Leads run through the middle of the arm's two largest joints: two 2.6 mm cores and a 2.2 mm signal lead, all loose, so that they can twist a full turn either way. This part guides them, and brings the output's angle to the sensor at the far end. Distances are from its stop in the output flange, a shoulder with a 15.2 mm opening. The flange's seat is 17.08 mm in bore and 26 mm long. A grease seal for a 17 mm shaft runs at 53 to 56 mm, and a plain bush of 17.04 mm bore at 135 to 140 mm. An encoder ring of 17.08 mm bore has its outer face at 151.7 mm. A slit rubber grommet in the bore's far end keeps the leads off the tube's edge. Seal and bush turn round the part at up to 2000 rpm. It carries only the ring's few grams. 100 a year.

With almost no load, the wall can be thin and the room left to the leads. Drawn 304 tube with a 15.06 mm bore does that, and doesn't rust under the seal's lip.

A seal and a bush run on the outside at 1.8 m/s, so the drawn surface isn't good enough. The tube is sawn, deburred and ground to 16.97 mm, which leaves a wall just under 1 mm. In the bush that gives about 0.035 mm of play on the radius, little enough for the encoder ring to run true.

The same diameter leaves 0.055 mm round the tube in the flange's seat, and as much in the ring, for adhesive. So one plain cylinder serves all four neighbours on its outside, without a step or a thread. The length is 151.7 mm, from the stop to the ring's outer face.

At assembly the far end is pushed through the seal and the bush. The seal's lip, at about 16.6 mm, is 0.4 mm narrower than the tube, and a square edge can cut it. So this end has a lead-in on the outside, turned after grinding: 0.5 mm deep on the radius and 0.9 mm long, with its corners rounded to 0.2 mm. The end face then measures 15.7 mm and enters the lip freely, and the 2 mm wide ring keeps just over 1 mm of full diameter to sit on.

The model, in CadQuery:

```python
"""Large hollow shaft."""

import cadquery as cq

OUTPUT_RING_Z = 8.6
RING = 2
SHAFT_STOP = 2
SHAFT_PLAY = 0.015  # on the radius: the hollow shafts are ground to f7, for their plain bushes of ISO 3547
SHAFT_LEAD_IN = (0.5, 0.9, 0.2)  # its depth on the radius, its length, and the radius of its corners

# z runs along the joint's axis toward the cap, from the axis of the branch, which points along x.
out = 90  # to the middle of the band at the output
band = 13
seal = 5
race_h = 18  # crossed roller bearing
gear_h = 44  # strain wave gear
screw = 5
stack = 40  # motor
winding = 5
bearing = ("6805", 25, 37, 7)  # name, bore, outside, width
tube = 17  # hollow shaft, nominal
tube_bore = 15.06

z_end = band / 2 - out
z_race = z_end + seal + 1
z_ledge = z_race + race_h
z_gear = z_ledge + gear_h
flange = screw - 0.5  # thickness of the bearing plate's and the can's flange
z_stator = z_gear + flange + 4
z_stator_top = z_stator + stack + 2 * winding
z_rear = z_stator_top + 1
z_can = z_rear + bearing[3] + 2.1
z_shaft_top = z_can + OUTPUT_RING_Z + RING
tube_ground = tube - 2 * SHAFT_PLAY

flange_face = 0  # Where the heads of the output flange's screws bear.
hollow_shaft_length = z_shaft_top + out - flange_face - SHAFT_STOP


def hollow_shaft():
    """Leads the cables through the joint, and brings the output's angle up to its encoder. The lead-in at its far end spares the grease seal's lip."""
    bore, outer, top = tube_bore / 2, tube_ground / 2, hollow_shaft_length
    deep, long, smooth = SHAFT_LEAD_IN
    return (
        cq.Workplane("XZ")
        .polyline([(bore, 0), (outer, 0), (outer, top - long), (outer - deep, top), (bore, top)])
        .close()
        .revolve(360, (0, 0, 0), (0, 1, 0))
        .faces("%CONE")
        .edges("%CIRCLE")
        .fillet(smooth)
    )


result = hollow_shaft()
```
